Thin plastic wing skins ripple between their ribs unless something backs them along the span. Design the straight member that does this behind the spar of a survey drone.

- It is bonded to the inside of the skin, and to ribs that are notched for it.
- Length available: 984 mm, between the root fitting and the winglet's spigot.
- Ribs, from the root fitting: 105, 139, 239, 409, 459, 522, 719 and 980 mm. The longest clear bay is 259 mm.
- Members lie up to 32 mm apart; the skin between two should be under 30 mm wide.
- Skin suction: 130 Pa in level flight, 515 Pa at worst.
- Skin movement in level flight: under 0.6 mm.
- -15 to +35 °C, with damp possible inside the wing.
- Low mass: 1,440 are needed a year.

Stiffness for little mass points to spruce, and a straight member of constant section only needs sawing to length. Varnish slows the damp; the edge and the places at the ribs that are bonded stay bare, since glue holds on wood better than on varnish.

The strip is 3 mm wide and 6 mm deep, standing on edge. Over the longest bay it carries 515 Pa x 30 mm = 0.0155 N/mm, which gives 130 N mm and 7 MPa. In level flight it bends by about 0.4 mm. Laid flat, the same strip would bend four times as much, 1.7 mm, and the skin would show it.

The 3 mm edge is the bonding face. With members 32 mm apart it leaves 29 mm of free skin. The length is 981 mm, so the strip passes the last rib and still has room at both ends.

CAD program (FreeCAD, mm):

```python
"""Stringer. z runs along it from its inner end, 1 mm outboard of the root fitting, and y from the skin into the wing. Spans count from the drone's middle."""

import FreeCAD as App
import Part
from FreeCAD import Vector

CAP_X = (139, 1120)
STRINGER = (3, 6)
STRINGERS = {"Stringer": (CAP_X, (0.41, 0.52, 0.63)), "Inner nose stringer": ((139, 548), (0.14,)), "Outer nose stringer": ((658, 1120), (0.18,))}  # (span, shares of the chord)


def block(x0, x1, y0, y1, z0, z1):
    """A box between these faces."""
    return Part.makeBox(x1 - x0, y1 - y0, z1 - z0, Vector(x0, y0, z0))


name = "Stringer"

x0, x1 = STRINGERS[name][0]
stick = block(-STRINGER[0] / 2, STRINGER[0] / 2, 0, STRINGER[1], 0, x1 - x0)

result = stick
Part.show(result)
```
